In the fork of a robot's lower arm, a pin carries the bearing of a spring rod that pulls with up to 23.3 kN, half of it on each lug. This part supports the pin's far end and clamps the bearing's inner ring. Distances count from the bearing's middle plane. The far lug starts at 30 mm with a 50 mm bore, which narrows to 49.4 mm at 54 mm and runs on open to the outside. The pin is 40 mm across there and ends at 37 mm. An M12 screw comes through it from the near side and pulls with about 55 kN. A spacer 96 mm across, with its face at 27.5 mm and a 42 mm hole there, passes that clamping force to the bearing. The fork itself must not be squeezed. Yearly need: 300, for indoor use.

The screw has to pull something against the spacer without squeezing the lug, so the part is a cup that slides in the lug's bore. It is 49.96 mm across and 25.5 mm long. Its mouth stands 2.5 mm proud of the lug and bears on the spacer, and its back stays 1 mm short of the step in the bore. The clamping force therefore closes through pin, bearing and spacers alone.

The 40.05 mm bore takes in 9.5 mm of the pin and leaves 1 mm free at its end, so the pin can't bottom first. Less the chamfers, 8 mm of it bears, with 11,650/(40 × 8) = 36 MPa. The mouth carries 55 kN on 490 mm², about 112 MPa.

Behind the bore, 15 mm of solid floor holds the M12 thread. Two 5 mm holes in the back take a pin spanner through the open bore, to keep the cup from turning. It is turned from 42CrMo4 bar bought tempered, so no heat treatment spoils the fit, then blackened.

CAD program (CadQuery, mm):

```python
"""Pin cup. z = 0 is the near lug's outer face; the bearing's middle plane is at z = -92, and the far lug lies beyond it, toward -Z."""

import cadquery as cq

GROUND_PLAY = 0.04

BALANCER_PLANE = 165
PIN_D = 50
LUG_FACE = 257
PIN_SEAT = 146

PIN_BEARING = (40, 80, 23)
SPACER_END = 27.5
PIN_END = -129
CUP_MOUTH = BALANCER_PLANE - LUG_FACE - SPACER_END
CUP_BASE = 1 - PIN_SEAT

# turned cup, with a chamfer on each end
cup = (
    cq.Workplane("XY", origin=(0, 0, CUP_BASE))
    .circle((PIN_D - GROUND_PLAY) / 2)
    .extrude(CUP_MOUTH - CUP_BASE)
    .faces(">Z").workplane()
    .hole(PIN_BEARING[0] + 0.05, CUP_MOUTH - (PIN_END - 1))
    .faces("<Z or >Z").edges().chamfer(0.5)
)

# draw screw: M12 through the floor, at the thread's outside diameter
cup = cup.faces("<Z").workplane().hole(12)

# pin spanner
cup = cup.faces("<Z").workplane().polarArray(16, 0, 360, 2).hole(5, 6)

result = cup
```
